- Holds a prosthesis's control and motor-drive boards on the outside of the shank; 10 a year.
- Datum: ankle axis; y up a line leaning 8° back, x to the rear, z toward the other leg.
- Housing face at z -13. A fork's cheek stands out to z -36.5, up to y 48 and forward to x -32.7.
- M3 threads: (-21.8, 33.3) on the cheek, (-18.6, 168.1) on the face.
- Bearing carriers, adjusted in service: 32 mm across at (-7.4, 134.1), out to z -18.5; 38 mm at (-10.1, 74.9), to z -16.5.
- Behind: a spring's face, at x 9 by y 50 and x 14 by y 140; above that the spring's upper hold, from x 7.8.
- Below: a sensor's cap on the cheek, up to y 24 and out to z -43. Above: a motor's barrel, 38 mm across at (-41.4, 187.3), out to z -62.
- Boards: one 48 x 106, two 48 x 52 above it, on eight M2.5 points at x -40.5 and 0.5, y 57.5, 102.5, 111.5 and 156.5.
- Seven lead sockets, 5 mm deep, in rows at y 33 and 47.
- The boards need air. Dry use.

The case has to step over a fork, clear two carriers and hold three boards, so its underside has several levels. Powder-printed PA12 makes that in one piece without a mould, and it insulates.

The box is 54 x 137 mm with 2 mm walls, open outward for a lid. Three feet and a screw's boss hold it 4 mm off the housing, 0.5 mm clear of the larger carrier. A 33.5 mm hole in the floor clears the smaller one. Over the fork the floor steps out to a shelf, which carries the lead sockets where fingers reach them. No wall joins floor and shelf: the step is open, 17.5 mm high, toward the metal cheek, which is 1.5 mm away at its nearest.

One fixing screw goes through the shelf and the other through an ear above the box. Both are reached with the lid on, so the case comes off whole when the carriers are adjusted. Eight posts, 2.5 mm high, take melted-in inserts for the boards. Three slots in the front wall let air in.

CAD program (build123d, mm):

```python
"""Electronics case. Both its screws are reached with the lid on, so it comes off whole when the ankle's chains are tensioned."""

from math import asin, atan2, cos, degrees, dist, hypot, pi, radians, sin
from types import SimpleNamespace as Sizes
from build123d import *

TOES_UP = 2
ANKLE_RANGE = (-45, 25)  # toes down, toes up
SLIP = 0.04
CLEAR = {2: 2.2, 2.5: 2.9, 3: 3.4, 4: 4.5, 5: 5.5, 6: 6.6}
SINK = 2.24  # ISO 10642 head, in diameters
HOUSING_T = 13
JOINT_T = 4
COVER_T = 20
FORK_GAP = 0.5
MOTOR_SLIDE = (-0.5, 4)
BELT = Sizes(pitch=2, width=12, z=2.1, line=0.254, back=0.5, seat=0.6, depth=0.76)  # 2MGT
SINGLE = Sizes(pitch=6.35, roller=3.3, plate_h=5.8, plate_t=1, inside=3.2, pin=9, tooth=2.8, z=-6, rows=[0])
TWIN = Sizes(**{**vars(SINGLE), "z": 8.25, "rows": [-4.75, 4.75]})  # 0.5 beside each chain's pins, for its side play
SMALL_BEARING = Sizes(bore=8, tight=0.009, d=16, w=5, ring=10.6)  # 688: 0.6 kN at most, static rating 0.7
LARGE_BEARING = Sizes(bore=12, tight=0.01, d=24, w=6, ring=15.8)  # 6901, full complement: 1.8 kN of 2.3
OUTPUT_BEARING = Sizes(bore=17, tight=0.01, d=30, w=7, ring=21.2)  # 6903, full complement: 3.5 kN of 3.8
THRUST_T = 1
RING_T = 2
NEW_CHAIN = 25  # degrees from the slack end, which leaves each chain 1.2 % of stretch
SMALL_CARRIER = Sizes(flange=32, body=29, nose=18, screw_r=11, throw=2, bearing=SMALL_BEARING, faces=(-HOUSING_T - RING_T, COVER_T + RING_T))
LARGE_CARRIER = Sizes(flange=38, body=35, nose=26, screw_r=15, throw=1, bearing=LARGE_BEARING, faces=(-HOUSING_T, COVER_T + RING_T))


def polar(r, angle, about=(0, 0)):
    return about[0] + r * cos(radians(angle)), about[1] + r * sin(radians(angle))


def pitch_radius(kind, teeth):
    return kind.pitch * teeth / (2 * pi) if kind is BELT else kind.pitch / (2 * sin(pi / teeth))


class Stage:
    """A belt or chain of so many pitches round a wheel at `at` and a pinion that lies toward `heading`.
    `turn` is the direction of one of the wheel's tooth gaps."""

    def __init__(self, kind, wheel, pinion, pitches, heading, at, turn):
        self.kind, self.wheel, self.pinion, self.pitches = kind, wheel, pinion, pitches
        self.heading, self.at, self.turn, self.ratio = heading, at, turn, wheel / pinion
        self.big, self.small = pitch_radius(kind, wheel), pitch_radius(kind, pinion)
        self.span = 2 * self.big
        for _ in range(30):
            self.leaves = 90 - degrees(asin((self.big - self.small) / self.span))
            self.on_wheel, self.on_pinion = wheel * (1 - self.leaves / 180), pinion * self.leaves / 180
            self.free = (pitches - self.on_wheel - self.on_pinion) / 2
            self.span = hypot(self.free * kind.pitch, self.big - self.small)
        self.start = (turn - heading - self.leaves) * wheel / 360 % 1
        self.pinion_at = polar(self.span, heading, at)
        self.pinion_turn = heading - self.leaves + (self.start - self.on_wheel - self.free) % 1 * 360 / pinion

    def next(self, *sizes):
        return Stage(*sizes, self.pinion_at, self.pinion_turn)

    def station(self, k, inward=0):
        """The middle of roller or tooth k, with the wheel at the origin and the pinion on +X."""
        on_wheel = lambda a: Vector(polar(self.big - inward, a))
        on_pinion = lambda a: Vector(polar(self.small - inward, a, (self.span, 0)))
        t, a = (self.start + k) % self.pitches, self.leaves
        if t < self.on_wheel:
            return on_wheel(a + t * 360 / self.wheel)
        if (t := t - self.on_wheel) < self.free:
            return on_wheel(-a) + (on_pinion(-a) - on_wheel(-a)) * t / self.free
        if (t := t - self.free) < self.on_pinion:
            return on_pinion(t * 360 / self.pinion - a)
        return on_pinion(a) + (on_wheel(a) - on_pinion(a)) * (t - self.on_pinion) / self.free


def gearing(turn, hand, output, middle, belt):
    """Three stages, each as wheel teeth, pinion teeth, pitches and heading, from the joint back to the motor.
    The carriers tighten their chains anticlockwise (hand 1) or clockwise (-1)."""
    output = Stage(TWIN, *output, (0, 0), turn)
    middle = output.next(SINGLE, *middle)
    belt = middle.next(BELT, *belt)
    carriers = [(c, polar(c.throw, stage.heading + hand * NEW_CHAIN, stage.pinion_at), stage.heading + hand * NEW_CHAIN + 180)
                for c, stage in ((SMALL_CARRIER, middle), (LARGE_CARRIER, output))]  # size, seat, direction of the throw
    return Sizes(turn=turn, output=output, middle=middle, belt=belt, ratio=output.ratio * middle.ratio * belt.ratio,
                 second=output.pinion_at, first=middle.pinion_at, motor=belt.pinion_at, carriers=carriers,
                 first_seat=carriers[0][1], second_seat=carriers[1][1], barrel=polar(sum(MOTOR_SLIDE) / 2, belt.heading, belt.pinion_at))


def raked(x, y, *more):
    """A place beside the ankle's spring, in the shank's frame."""
    return *polar(x, -LEAF_RAKE, polar(y, 90 - LEAF_RAKE)), *more


ANKLE_GEARS = gearing(-TOES_UP, -1, (34, 8, 46, 90), (32, 8, 40, 80), (120, 18, 140, 113))  # 113.3 to 1
LEAF_RAKE = 11
LEAF = Sizes(x=(6.5, 30.5), y=(19.5, 157), z=(-33.5, -13.5), root=63, screw_y=151, screw_l=30, hole=5, washer=(4.2, 9, 1), swing=18)
SADDLE = Sizes(t=2.5, w=16, y=(68, 80))  # clear of the fulcrum's root; it spreads 8.9 kN: 46 MPa across the fibres
FULCRUM_Y = 78
FULCRUM_R = 25
LUG_X = 43
LUG_Y = (59, 94)
FULCRUM = [*[raked(LUG_X - 3, y, 3) for y in LUG_Y], raked(LEAF.x[1] + SADDLE.t + FULCRUM_R, FULCRUM_Y, FULCRUM_R)]
ANKLE = Sizes(
    **vars(ANKLE_GEARS), name="Ankle", height=0,
    outline=[(0, 0, 40), (77, 30, -39), (-11, 92, 60), (54.5, 168, 6), (38.5, 196, -22), (*ANKLE_GEARS.barrel, 24.5),
             (-35, 221, 7), (-17, 200, 26), (-110, 148, -75.5), (-2, 80, 44), (-62, 36, -27)],
    cover_room=[(0, 0, 37.9), (33, 39, -5.5), (*ANKLE_GEARS.second, 38), (44, 96, -5.5), (*ANKLE_GEARS.first, 40.2),
                (12, 136, 39.8), (38.5, 196, -24.3), (*ANKLE_GEARS.barrel, 17), (-31.5, 158, -3.8), (-20, 130, 12),
                (-35, 106, -5.5), (-14, 76, 29), (-30.5, 38, -3.3)],
    housing_room=[(*ANKLE_GEARS.second_seat, 37), (*ANKLE_GEARS.first_seat, 17), (14, 156, 8), (-19, 160, 7), (-22, 128, 10),
                  (-35, 106, -5)],
    screws=[(33, 39), (44, 96), (55.5, 168), (-31.5, 158), (-35, 106), (-30.5, 38)], link_screw=(-35, 205),
    dowel=(36, 46), link_pin=(-24.5, 215),
    feet=[(-17, 36), (5, 169)],  # electronics case
    tongue_t=9.5, tongue_screws=[(44.5, 166), (43, 144)],
    fork_turn=0, fork_floor=34, fork_blend=4, cheek=[(-1, -0.5, 19.5), raked(10.9, 21, -5), (6.5, 42.5, 5), (-22, 42.5, 5)],
    fork_width=24,  # room for the spring's roller
    cheek_t=8.5, journal=OUTPUT_BEARING.bore - SLIP, ball_bearings=(3,),
    boss_d=17, post_angle=90, windows=(186, 5), swing=(-ANKLE_RANGE[1], -ANKLE_RANGE[0]))
ANKLE.plate = [*ANKLE.outline[:2], (50, 33, -12), *FULCRUM[:2], raked(60.5, 122, -31), *ANKLE.outline[3:]]
ANKLE.rounded = [*ANKLE.plate[:2], (43.1, 31, -5.1), *[(x, y, 6.5) for x, y, r in FULCRUM[:2]], raked(37.8, 109.4, -5.1), *ANKLE.plate[5:]]
SENSOR = Sizes(block=[(21.5, 193.5, 3), (38.5, 196, 20), (54.5, 179, 3), (54.5, 193.5, 3)], z=(-12.5, 15.5), post_z=12.5, post_root=2)
SENSOR_FRONT, SENSOR_REAR = [(13.5, 212, 3.5), SENSOR.block[1], (34, 173.3, -3)], [(54.5, 172.9, -3), *SENSOR.block[2:], (36, 200.5, -4)]
SENSOR.posts = [(28.5, 215.5, 3.5), (13.5, 220, 3.5), *SENSOR_FRONT, (40.5, 169.5, 3.5), (48, 161, 3.5), *SENSOR_REAR]
SENSOR.tongues = [(28.5, 236, 3.5), (13.5, 236, 3.5), *SENSOR_FRONT, (35.5, 158, 3.5), (35.5, 139.5, 3.5), (48, 139.5, 3.5), *SENSOR_REAR]
ANKLE.land = [*SENSOR.tongues[5:8], (48, 169, 3.5), (40.5, 169, 3.5)]
RAKE = 8  # the case leans back by this
CASE = Sizes(x=(-47, 7), y=(26, 163), z=(-44, -17), wall=2, r=5, lid=2, foot_d=9, foot_h=6, notch=(-34.5, 49.5),
             rests=[(-38, 56), (-41, 146), (-3.5, 104)])
CASE_WINDOWS = [(62, -30.5, 52, 13), (135, -35, 36, 4), (132, -26, 42, 4)]  # y, z, length, width
DRIVE_Y = (80, 134)
DRIVE_HOLES = (41, 45)
CONTROL_Z = -21.5


def loop(circles, grow=0):
    """The face inside a band that runs anticlockwise round circles (x, y, r), grown all round."""
    circles = [(x, y, r + grow) for x, y, r in circles]
    normals = [degrees(atan2(b[1] - a[1], b[0] - a[0]) + asin((a[2] - b[2]) / dist(a[:2], b[:2]))) - 90
               for a, b in zip(circles, circles[1:] + circles[:1])]
    with BuildSketch() as sketch:
        with BuildLine():
            for k, (x, y, r) in enumerate(circles):
                arrives, leaves, before = normals[k - 1], normals[k], circles[k - 1]
                sweep = (leaves - arrives) % 360 if r > 0 else -((arrives - leaves) % 360)
                Line(polar(before[2], arrives, before), polar(r, arrives, (x, y)))
                ThreePointArc(*[polar(r, arrives + sweep * f, (x, y)) for f in (0, 0.5, 1)])
        make_face()
    return sketch.sketch


def panel(xs, ys, r=0):
    """A rectangle between two x and two y."""
    with BuildSketch() as sketch:
        with Locations((sum(xs) / 2, sum(ys) / 2)):
            RectangleRounded(xs[1] - xs[0], ys[1] - ys[0], r) if r else Rectangle(xs[1] - xs[0], ys[1] - ys[0])
    return sketch.sketch


def about(middle, width):
    return middle - width / 2, middle + width / 2


def slab(sketch, z0, z1, mode=Mode.ADD, plane=Plane.XY):
    """Extrudes a sketch between two heights over a plane."""
    extrude(plane.offset(z0) * sketch, amount=z1 - z0, dir=plane.z_dir, mode=mode)


def rod(d, z0, z1, at=((0, 0),), mode=Mode.ADD):
    with Locations(*[(x, y, (z0 + z1) / 2) for x, y in at]):
        Cylinder(d / 2, abs(z1 - z0), mode=mode)


def bore(d, z0, z1, at=((0, 0),), lead=0):
    """A hole from its mouth at z0 to z1, with a lead-in chamfer or countersink."""
    rod(d, z0, z1, at, Mode.SUBTRACT)
    if lead:
        with Locations(*[Location((x, y, z0), (180 * (z1 < z0), 0, 0)) for x, y in at]):
            Cone(d / 2 + lead, d / 2, lead, align=(Align.CENTER, Align.CENTER, Align.MIN), mode=Mode.SUBTRACT)


def countersunk(size, z0, z1, at):
    bore(CLEAR[size], z0, z1, at, (SINK * size - CLEAR[size]) / 2)


def level(part, z):
    """The largest flat face at a height."""
    return part.faces().filter_by(Plane.XY).filter_by_position(Axis.Z, z - 0.01, z + 0.01).sort_by(SortBy.AREA)[-1]


def cheek_faces(m):
    """The inner and the outer face of a fork's cheek, and the inner face of its bearing."""
    inner = -JOINT_T - m.fork_width
    return inner, inner - m.cheek_t, inner + FORK_GAP - THRUST_T


CASE_SEATS = (cheek_faces(ANKLE)[1], -HOUSING_T)  # the case stands on the fork and on the outer face


def in_case(point):
    return tuple(Vector(point).rotate(Axis.Z, RAKE))[:2]


CASE_X = sum(CASE.x) / 2
BOARD_POSTS = [(x, y) for middle in DRIVE_Y for y in about(middle, DRIVE_HOLES[1]) for x in about(CASE_X, DRIVE_HOLES[0])]
CASE_FEET = [in_case(p) for p in ANKLE.feet]


def case_outline(inset=0):
    return panel((CASE.x[0] + inset, CASE.x[1] - inset), (CASE.y[0] + inset, CASE.y[1] - inset), CASE.r - inset)


SHELF_Z = CASE_SEATS[0] - CASE.wall

floor, ear = CASE.z[1] - CASE.wall, CASE_FEET[1]
with BuildPart() as part:
    slab(case_outline(), *CASE.z)
    fillet(level(part, CASE.z[1]).edges(), 1.5)
    slab(case_outline(CASE.wall), CASE.z[0], floor, Mode.SUBTRACT)
    rod(7, CONTROL_Z, floor, BOARD_POSTS)
    slab(loop([(*ear, CASE.foot_d / 2), (ear[0], CASE.y[1] - 8, 8)]), floor, CASE.z[1])
    rod(CASE.foot_d, floor, -HOUSING_T, CASE.rests)
    bore(3.5, CONTROL_Z, CASE.z[1], BOARD_POSTS)
    bore(SMALL_CARRIER.flange + 1.5, CASE.z[1], floor, [in_case(ANKLE.first_seat)])
    # a shelf over the ankle's fork carries the signal sockets
    slab(panel((CASE.notch[0], 20), (0, CASE.notch[1]), 3), CASE_SEATS[0], 0, Mode.SUBTRACT)
    slab(case_outline() & panel(CASE.x, (0, CASE.notch[1])), SHELF_Z, CASE_SEATS[0])
    for at, z in zip(CASE_FEET, CASE_SEATS):
        rod(CASE.foot_d, z - CASE.foot_h, z, [at])
        countersunk(3, z - CASE.foot_h, z, [at])
    for y, z, length, width in CASE_WINDOWS:
        slab(panel(about(y, length), about(z, width), 1.9), CASE.x[0], CASE.x[0] + CASE.wall, Mode.SUBTRACT, Plane.YZ)

result = part.part
```
